In a robot's wrist fork, two short cross shafts each carry a bevel gear inside and a belt pulley outside. Each needs a removable bearing housing that goes in from outside with the shaft already in it.

Distances run outward from the fork's middle plane. The fork has a Ø43 seat from 33 to 48. There the floor of a belt pocket begins, R31 round the shaft, with four M3 threads on Ø52.

The shaft is Ø8 and carries two sealed bearings, 8 × 16 × 5, at 41 to 46 and 60 to 65, with a sleeve between their inner rings. A lip seal, 10 × 22 × 7, runs on its Ø10 collar from 33 to 40 and holds back the gear's grease. The pulley starts at 68, and its belt pulls 77 N at 74.

Heat must not jam the bearings. Two per robot make 400 a year.

Everything here is concentric with the shaft, so the cartridge is turned from 6061-T6, and only the screw holes are drilled afterwards.

The belt pulls outside both bearings. The outer one therefore carries 77 × 30.5 / 19 = 124 N, more than the belt's own pull. To keep it close to the pulley, a Ø26 nose reaches out to 65, past the flange.

Inside, a Ø13 lip separates the bearings. The inner one sits 0.01 tight against it and locates the shaft. The outer one slides in a Ø16 seat with 0.2 mm behind it, so shaft and housing can lengthen by different amounts without loading the balls. The seal has its own Ø22 seat at the grease end.

The spigot is Ø42.96, with an O-ring groove at 41 to close the fork's seat. The flange, Ø60, fits the Ø62 pocket and is 6 mm thick: 3 mm under the M3 heads, and 3 to sink them.

The part in build123d (millimetres):

```python
"""Cartridge."""

import math
from dataclasses import dataclass
from types import SimpleNamespace as Sizes
from build123d import *

X, Y, Z = Vector(1, 0, 0), Vector(0, 1, 0), Vector(0, 0, 1)
LEAD = 0.5  # lead-in chamfer on seats and spigots
FITS = {60: 0.04, 120: 0.08, 250: 0.15, 400: 0.25}  # up to this diameter, the clearance that is taken off a spigot
PRESS, END_FLOAT = 0.01, 0.2  # interference of a bearing's seat; room along the axis at the second bearing of a pair
THREAD_PITCH = {2.5: 0.45, 3: 0.5, 4: 0.7, 5: 0.8, 6: 1, 8: 1.25, 10: 1.5, 12: 1.75}
TAP_DRILL = {2.5: 2.05, 3: 2.5, 4: 3.3, 5: 4.2, 6: 5, 8: 6.8, 10: 8.5, 12: 10.2}
CLEAR = {2.5: 2.9, 3: 3.4, 4: 4.5, 5: 5.5, 6: 6.6, 8: 9, 10: 11, 12: 13.5}
DRILL_POINT = 140
CORD_GROOVE = (2.7, 1.6)
FLAT = 0.5
BEARING_688 = (8, 16, 5, 10.6)
CROSS_SEAL = (10, 22, 7)
POCKET_Y = 48
CARTRIDGE = Sizes(d=43, y=33, flange=60, rim=54, nose=26, top=65, pcd=52, count=4, cord=41)


@dataclass
class Holes:
    """Holes of one size. They start at their mouths and run along way; sink is a counterbore or spot face (diameter, height) above the mouth."""
    name: str
    mouths: list
    way: Vector
    d: float
    depth: float
    kind: str = "drill"  # drill, tap, ream, or seat for a milled or bored pilot
    blind: bool = False
    sink: tuple = None
    pitch: float = None
    tip: float = DRILL_POINT

    def __post_init__(self):
        self.mouths = [Vector(m) for m in self.mouths]
        if self.kind == "tap":
            self.pitch = self.pitch or THREAD_PITCH[self.d]
        self.fine = self.kind == "tap" and self.pitch != THREAD_PITCH.get(self.d)
        self.core = self.d - self.pitch if self.fine else TAP_DRILL[self.d] if self.kind == "tap" else self.d - 0.2 * (self.kind == "ream")
        self.drilled = self.depth + self.blind * (3 * self.pitch if self.kind == "tap" else 0.6 * (self.kind == "ream"))

    def solids(self):
        r, core = self.d / 2, self.core / 2
        outline = [(0, -self.sink[1]), (self.sink[0] / 2, -self.sink[1]), (self.sink[0] / 2, 0)] if self.sink else [(0, 0)]
        outline += [(r + LEAD, 0), (r, LEAD)] if self.kind == "seat" else [(r, 0)]
        outline += [(r, self.depth)]
        if self.blind:
            outline += [(core, self.depth), (core, self.drilled)] * (self.kind != "drill") + [(0, self.drilled + core / math.tan(math.radians(self.tip / 2)))]
        else:
            outline += [(0, self.depth)]
        hole = turned(outline)
        return [place(m, self.way) * hole for m in self.mouths]

    def threads(self):
        return [{"male": False, "d": self.d, "pitch": self.pitch, "from": m, "to": m + self.way * self.depth} for m in self.mouths]


def clear(name, mouths, way, screw, depth, sink=None):
    return Holes(name, mouths, way, CLEAR[screw], depth, sink=sink)


def cut(holes):
    """Takes a piece's holes and seats out of the part that is being built."""
    for group in holes.values():
        add(group.solids(), mode=Mode.SUBTRACT)


def named(*groups):
    return {group.name: group for group in groups}


def slip(d):
    """The spigot that slides into a bore of d."""
    return round(d - next(play for limit, play in FITS.items() if d <= limit), 2)


def polar(r, angle):
    return r * math.cos(math.radians(angle)), r * math.sin(math.radians(angle))


def ring(centre, axis, pcd, count, start=0):
    """Points on a bolt circle about X, Y or Z; count may be a list of angles."""
    u, v = (Y, Z) if axis == X else (X, Z) if axis == Y else (X, Y)
    angles = [start + 360 * k / count for k in range(count)] if isinstance(count, int) else count
    return [Vector(centre) + u * a + v * b for a, b in (polar(pcd / 2, angle) for angle in angles)]


def place(at, way, toward=None):
    """Stands a piece at a point, its z along way and its x along toward."""
    return Location(Plane(at, x_dir=toward or (Y if abs(Vector(way).X) > 0.9 else X), z_dir=way))


def face_of(points):
    return Face(Wire.make_polygon(points))


def turned(outline):
    return Solid.revolve(face_of([(r, 0, z) for r, z in outline]), 360, Axis.Z)


def section(*corners, lead=LEAD):
    """The half section of a turned piece from its corners (diameter, z), given anticlockwise; square outer corners get the lead-in chamfer."""
    points, out = [Vector(d / 2, z) for d, z in corners], []
    for before, here, after in zip(points[-1:] + points, points, points[1:] + points[:1]):
        a, b = (here - before).normalized(), (after - here).normalized()
        size = min(lead, (here - before).length / 3, (after - here).length / 3)
        out += [here - a * size, here + b * size] if here.X > 0 and a.cross(b).Z > 0.99 else [here]
    return [(round(p.X, 3), round(p.Y, 3)) for p in out]


def groove(d, z):
    """Corners of an O-ring's groove in a pilot, in rising z."""
    (wide, deep) = CORD_GROOVE
    return [(d, z - wide / 2), (d - 2 * deep, z - wide / 2), (d - 2 * deep, z + wide / 2), (d, z + wide / 2)]


def brick(x, y, z):
    return Solid.make_box(x[1] - x[0], y[1] - y[0], z[1] - z[0], Plane((x[0], y[0], z[0])))


def on_axis(z):
    return Vector(0, 0, z)


CROSS_TRACK = (CARTRIDGE.y, CARTRIDGE.y + CROSS_SEAL[2])  # under the lip seal
CROSS_BEARINGS = (CROSS_TRACK[1] + 1, CARTRIDGE.top - BEARING_688[2])
CROSS_LIP, LIP_Z = 13, (CROSS_BEARINGS[0] + BEARING_688[2], CROSS_BEARINGS[1] - END_FLOAT)


def bearing_seats(start):
    """The bore of a cartridge, from its top: a sliding seat with room behind the bearing, the lip, the locating bearing's tight seat, and the lip seal's seat."""
    tight, seal_floor = BEARING_688[1] - PRESS, CARTRIDGE.y + CROSS_SEAL[2]
    return [(BEARING_688[1], CARTRIDGE.top), (BEARING_688[1], LIP_Z[1]), (CROSS_LIP, LIP_Z[1]), (CROSS_LIP, LIP_Z[0]), (tight, LIP_Z[0]), (tight, seal_floor), (CROSS_SEAL[1], seal_floor), (CROSS_SEAL[1], start)]


NOSE_CORNERS = [(CARTRIDGE.nose, CARTRIDGE.rim), (CARTRIDGE.nose, CARTRIDGE.top)]
CARTRIDGE_SECTION = section((slip(CARTRIDGE.d), CARTRIDGE.y), (slip(CARTRIDGE.d), POCKET_Y), (CARTRIDGE.flange, POCKET_Y), (CARTRIDGE.flange, CARTRIDGE.rim), *NOSE_CORNERS,
                            *bearing_seats(CARTRIDGE.y), lead=0.4)
CARTRIDGE_HOLES = named(clear("screws", ring(on_axis(CARTRIDGE.rim - 3), Z, CARTRIDGE.pcd, CARTRIDGE.count, 45), -Z, 3, CARTRIDGE.rim - 3 - POCKET_Y, (6, 3)))
CARTRIDGE_GROOVE = groove(slip(CARTRIDGE.d), CARTRIDGE.cord)
half_section = CARTRIDGE_SECTION
holes = CARTRIDGE_HOLES
flats = ()
grooves = [CARTRIDGE_GROOVE]

with BuildPart() as piece:
    with BuildSketch(Plane.XZ):
        Polygon(*half_section, align=None)
    revolve(axis=Axis.Z)
    for d, z0, z1 in flats:
        add(brick((d / 2 - FLAT, d), (-d, d), (z0, z1)), mode=Mode.SUBTRACT)
    for corners in grooves:
        add(turned([(d / 2, z) for d, z in corners]), mode=Mode.SUBTRACT)
    cut(holes or {})

result = piece.part
```
